On a welding robot's turning drum, the harness comes up through the deck and needs a closed way to the motors. Take the drum's axis as zero, x forward, y left, heights from the floor. The drum has a radius of 165 mm and its deck lies at 234 mm. The harness, 26 mm thick, rises through a slot from x -151 to -101 and y -52 to 48, and must leave leftward through a rubber plate near x -128. A separate 6 mm lead goes to a socket on the right, ahead of the axis, on an 86 × 76 mm plate that faces up and outward. The deck has M6 threads, 12 mm deep, at (-83, 36), (-83, -34) and (-24, -81). Fixed parts pass below, so stay above 175 mm. The shoulder's stop and ledge stand close by the outlet, from y -48 to -100; seen from the side, their rear edge runs from x 48 at 378 mm high through x 81 at 328 to x 117 at 297, and straight down from there. Hands must reach the leads inside. It sees spatter and no load but the cables; 300 a year, with no permanent moulds.

The duct bends round the drum, steps down behind it and rises to a slanted outlet. No folded sheet follows that, so it is a cored sand casting in A356.

The walls are 5 to 7 mm, thicker round the outlet, and the roof is 5 mm. The duct's outer sides have 1.5° of draft. So have the outlet's right and left faces and the flap, which would tear the sand if they stood upright; it is added toward the foot, about 2 mm on the outlet, so that nothing gets thinner. The side cover stays flat, and its designer is asked to lean it by the same 1.5°, on the right face. The flap stands 6 mm out over the left face, and a free lower edge would lock the pattern in the sand, so that face is thickened to meet it, from the flap down to the deck, and cored behind to a wall of 8 to 10 mm. The outlet's front face leans forward over its foot, so the mould's parting climbs to that face's top edge. The body runs from 186 to 269 mm high and keeps 2 mm clear of the drum's side. The harness leaves by an opening 47 mm wide and 30 mm high, which the deck closes from below.

Three tabs stand on the deck. They are cast 8 mm thick and spot-faced to 6 mm, so that the M6 heads sit square.

There are two ways in for fingers or a tool: a side opening under a six-screw cover, and one of 28 × 46 mm under a hatch at the rear. The outlet's plate closes a third. The M4 threads of the outlet's plate and the side cover are 11 mm deep, and those of the side cover sit in bosses, since the wall alone is too thin. Three are shorter: the side cover's at x 15 breaks out toward the drum after 8.4 mm, and the hatch's two run through a wall of 6 mm. That is at least one and a half diameters, enough for a cover, but their screws may reach in no more than 6 mm. A flap, 6 mm thick at its tip and thicker toward the foot, stands up beside the shoulder, notched round the parts there.

The part in build123d (millimetres):

```python
"""Cable duct."""

import math
from collections import namedtuple
from functools import cache
from build123d import *

DRAFT = 1.5
STOCK = 3
PITCH = {3: 0.5, 4: 0.7, 5: 0.8, 6: 1, 8: 1.25, 10: 1.5}
TAP_DRILL = {3: 2.5, 4: 3.3, 5: 4.2, 6: 5, 8: 6.8, 10: 8.5}
CLEARANCE = {3: 3.4, 4: 4.5, 5: 5.5, 6: 6.6, 8: 9, 10: 11}
COUNTERBORE = {3: 6, 4: 8, 5: 9.5, 6: 11, 8: 15, 10: 18}


def corners(x, y):
    return [(x, y), (-x, y), (-x, -y), (x, -y)]


TURRET_R = 165
DECK_Z = 234
DUCT = [(-98, 58), (-156, 58), (-156, 78, 4), (-210, 78, 8), (-220, -8, 60), (-200, -77, 8), (-143, -101, 8), (-88, -173, 25), (40, -173), (40, -92),
        (-60, -92, 12), (-98, -55, 12)]
DUCT_ROOM = [(-105, 51), (-163, 51), (-163, 70, 3), (-203, 70, 4), (-213, -7, 55), (-194, -71, 4), (-138, -95, 10), (-84, -166, 20), (40, -166), (40, -99),
             (-63, -99, 16), (-105, -58, 16)]
DUCT_BOTTOM, DUCT_STEP, DUCT_TOP, DUCT_WALL, DUCT_POCKET_WALL, DUCT_THREAD = 186, 217, 269, 5, 6.5, 11
DUCT_EXIT = [(-152, DECK_Z), (-105, DECK_Z), (-105, DUCT_TOP - DUCT_WALL, 6), (-152, DUCT_TOP - DUCT_WALL, 6)]  # the harness leaves here
DUCT_TABS, DUCT_TAB_T, DUCT_TAB_GRIP = [(-83, 36), (-83, -34), (-24, -81)], 8, 6  # each tab is spot-faced for its screw's head
OUTLET_AT, OUTLET_LEAN, OUTLET_TILT, OUTLET_W, OUTLET_Y = (60, -173, 271), 28, 22, 88, (-173, -92)
OUTLET_TOPS = (292, 321)  # the right and left faces are drafted from these heights down
FLAP = [(34, 305), (32, 229), (87, 229), (114, 280), (132, 292), (138, 362), (80, 398)]  # runs down to the deck, so that no edge locks the pattern
FLAP_T, FLAP_TOP = 6, 354
FLAP_ROOM = [(43, 229), (77, 229), (97, 270), (43, 299)]  # cored behind the thickened face
FLAP_NOTCH = [(50, 365), (79, 326), (113, 295), (114.5, 240), (145, 240), (145, 400), (50, 400)]  # clears the shoulder's stop and ledge
OUTLET = Pos(OUTLET_AT) * Rot(0, OUTLET_LEAN, 0) * Rot(OUTLET_TILT, 0, 0)  # the slanted top face
OUTLET_HOLE = (0, 32)
OUTLET_D = 40
OUTLET_SCREWS = [(-38, 68), (38, 68)]
SIDE_OPENING = [(24, 233, 4), (68, 233, 4), (74, 250, 3), (32, 272, 3), (24, 262, 3)]
SIDE_COVER_SCREWS = [(15, 225), (75, 225), (87, 243), (19, 274), (29, 257), (61, 238)]
HATCH = Pos(-171.5, -89, DUCT_BOTTOM) * Rot(0, 0, -math.degrees(math.atan2(24, 57))) * Rot(90 - DRAFT, 0, 0) * Pos(0, 42, 0)
HATCH_RECESS = (28, 46, 2.5)
HATCH_SCREWS = [(0, -31), (0, 31)]
UP, DOWN = (Align.CENTER, Align.CENTER, Align.MIN), (Align.CENTER, Align.CENTER, Align.MAX)


def side(y):
    """The upright plane at y, with sizes (x, z); it faces -y."""
    return Plane.XZ.offset(-y)


def level(z):
    return Plane.XY.offset(z)


def leaning_side(y, top, way=1):
    """A side with draft that stands at y at its top, with sizes (x, z); it faces -y. way: 1 for a right face, -1 for a left one."""
    return Pos(0, y, top) * Rot(90 - way * DRAFT, 0, 0) * Pos(0, -top, 0)


def outline(points, plane=Plane.XY):
    """A face from corners (u, v) or (u, v, radius)."""
    with BuildSketch() as sketch:
        with BuildLine():
            Polyline(*[p[:2] for p in points], close=True)
        make_face()
        for u, v, radius in [p for p in points if len(p) > 2]:
            fillet(sketch.vertices().sort_by_distance((u, v, 0))[0], radius)
    return facing_up(sketch.face(), plane)


def facing_up(face, plane):
    return plane * (face if face.normal_at().Z > 0 else -face)


def rounded(width, height, radius, plane=Plane.XY, at=(0, 0)):
    return outline([(at[0] + u, at[1] + v, radius) for u, v in corners(width / 2, height / 2)], plane)


def disc(radius, plane=Plane.XY, at=(0, 0)):
    return plane * Pos(*at) * Face(Wire.make_circle(radius))


def grown(face, amount):
    bigger = Face(face.outer_wire().offset_2d(amount))
    return bigger if bigger.normal_at().dot(face.normal_at()) > 0 else -bigger


def drafted(face, ahead, behind, mode=Mode.ADD):
    """Extrudes a face both ways from the parting, with draft."""
    for amount in (ahead, -behind):
        if amount:
            extrude(face, amount, taper=DRAFT, mode=mode)


def bore(d, depth, lead_in=0):
    Cylinder(d / 2, depth, align=DOWN, mode=Mode.SUBTRACT)
    if lead_in:
        Cone(d / 2, d / 2 + lead_in, lead_in, align=DOWN, mode=Mode.SUBTRACT)


def faced(d, stock):
    """Takes off what stands above the current locations."""
    Cylinder(d / 2, stock, align=UP, mode=Mode.SUBTRACT)


def drilled(at, points, d, depth, lead_in=0):
    with Locations(at), Locations(*points):
        bore(d, depth, lead_in)


def tapped(at, points, m, depth):
    """Threads of that depth, drilled three pitches deeper."""
    drilled(at, points, m, depth)
    drilled(at, points, TAP_DRILL[m], depth + 3 * PITCH[m])


def counterbored(at, points, m, grip, above):
    """Screw holes whose heads bear at the location."""
    drilled(at, points, CLEARANCE[m], grip + 1)
    with Locations(at), Locations(*points):
        faced(COUNTERBORE[m], above)


Threads = namedtuple("Threads", "at points m depth")
TAB_THREADS = Threads(Pos(0, 0, DECK_Z), DUCT_TABS, 6, 12)


@cache
def duct_plan():
    with BuildPart() as duct:
        drafted(outline(DUCT, level(DUCT_BOTTOM)), DUCT_TOP - DUCT_BOTTOM, 0)
    return duct.part


OUTLET_RIGHT = leaning_side(OUTLET_Y[0], OUTLET_TOPS[0])  # the side cover lies on it


def outlet_block(inset):
    lean = Plane(Pos(OUTLET_AT) * Rot(0, OUTLET_LEAN, 0))
    depth = OUTLET_Y[1] - OUTLET_Y[0]
    spare = 0 if inset else 5  # the outside is cut back to its draft
    with BuildPart() as block:
        extrude(rounded(OUTLET_W - 2 * inset, depth - 2 * inset + 2 * spare, 2, lean.offset(-95), (0, depth / 2)), 140)
        extrude(outline([(-5 + inset, DUCT_STEP), (60, DUCT_STEP), (60, DUCT_TOP - 9), (-3 + inset, DUCT_TOP - 9)], side(OUTLET_Y[0] + inset - spare)), -20)
        if spare:
            split(bisect_by=Plane(OUTLET_RIGHT), keep=Keep.BOTTOM)
            split(bisect_by=Plane(leaning_side(OUTLET_Y[1], OUTLET_TOPS[1], -1)), keep=Keep.TOP)
        split(bisect_by=Plane(OUTLET).offset(-inset), keep=Keep.BOTTOM)
        split(bisect_by=level(DUCT_STEP + 0.6 * inset), keep=Keep.TOP)
    return block.part


@cache
def duct_outside():
    with BuildPart() as duct:
        add(duct_plan())
        extrude(outline([(-146, -106), (-120, -85), (60, -85), (60, -190), (-146, -190)], level(DUCT_STEP)), DUCT_BOTTOM - DUCT_STEP, mode=Mode.SUBTRACT)
        add(outlet_block(0))
        with BuildPart():  # the flap and the thickened face below it, with draft on both sides
            extrude(outline(FLAP, side(-80)), 20)
            split(bisect_by=Plane(leaning_side(OUTLET_Y[1] + FLAP_T - 1, FLAP_TOP, -1)), keep=Keep.TOP)
            split(bisect_by=Plane(leaning_side(OUTLET_Y[1] - 1, FLAP_TOP)), keep=Keep.BOTTOM)
        extrude(outline(FLAP_NOTCH, side(-80)), 20, mode=Mode.SUBTRACT)
        for x, y in DUCT_TABS:
            extrude(rounded(36, 36, 9, level(DECK_Z), (x - 8 * (x < y), y - 8 * (y < x))), DUCT_TAB_T)
        with Locations((0, 0, DECK_Z)):
            Cylinder(TURRET_R + 2, DECK_Z, align=DOWN, mode=Mode.SUBTRACT)
    return duct.part


@cache
def duct_room():
    with BuildPart() as room:
        extrude(outline(DUCT_ROOM, level(DUCT_STEP + DUCT_WALL)), DUCT_TOP - DUCT_STEP - 2 * DUCT_WALL)
        with BuildSketch(level(DUCT_BOTTOM + DUCT_WALL)):  # the pocket beside the drum, with an even wall
            add(grown(outline(DUCT), -DUCT_POCKET_WALL))
            split(bisect_by=Plane.YZ.offset(-140), keep=Keep.BOTTOM)
            Circle(TURRET_R + 2 + DUCT_WALL, mode=Mode.SUBTRACT)
        extrude(amount=DUCT_STEP - DUCT_BOTTOM)
        add(outlet_block(DUCT_WALL + 4))
        extrude(outline(FLAP_ROOM, side(OUTLET_Y[1] - 2)), DUCT_WALL + 4)
        extrude(outline([(x, z - 2 * (z == DECK_Z), *r) for x, z, *r in DUCT_EXIT], side(60)), 12)
        extrude(outline(SIDE_OPENING, Plane(OUTLET_RIGHT)), -14)
        for at in SIDE_COVER_SCREWS:  # bosses
            extrude(disc(7, Plane(OUTLET_RIGHT), at), -DUCT_THREAD - 6, mode=Mode.SUBTRACT)
        extrude(disc(OUTLET_D / 2 + 2, Plane(OUTLET), OUTLET_HOLE), -16)
        extrude(rounded(*HATCH_RECESS[:2], 4, Plane(HATCH)), -12)
    return room.part


DUCT_COVER_THREADS = [Threads(at, points, 4, DUCT_THREAD)
                      for at, points in ((OUTLET_RIGHT, SIDE_COVER_SCREWS), (OUTLET, OUTLET_SCREWS), (HATCH, HATCH_SCREWS))]
DUCT_HEADS = Pos(0, 0, DECK_Z + DUCT_TAB_GRIP)


@cache
def make_cable_duct():
    with BuildPart() as duct:
        add(duct_outside())
        add(duct_room(), mode=Mode.SUBTRACT)
        counterbored(DUCT_HEADS, DUCT_TABS, TAB_THREADS.m, DUCT_TAB_GRIP, STOCK)
        for holes in DUCT_COVER_THREADS:
            tapped(*holes)
    return duct.part


result = make_cable_duct()
```
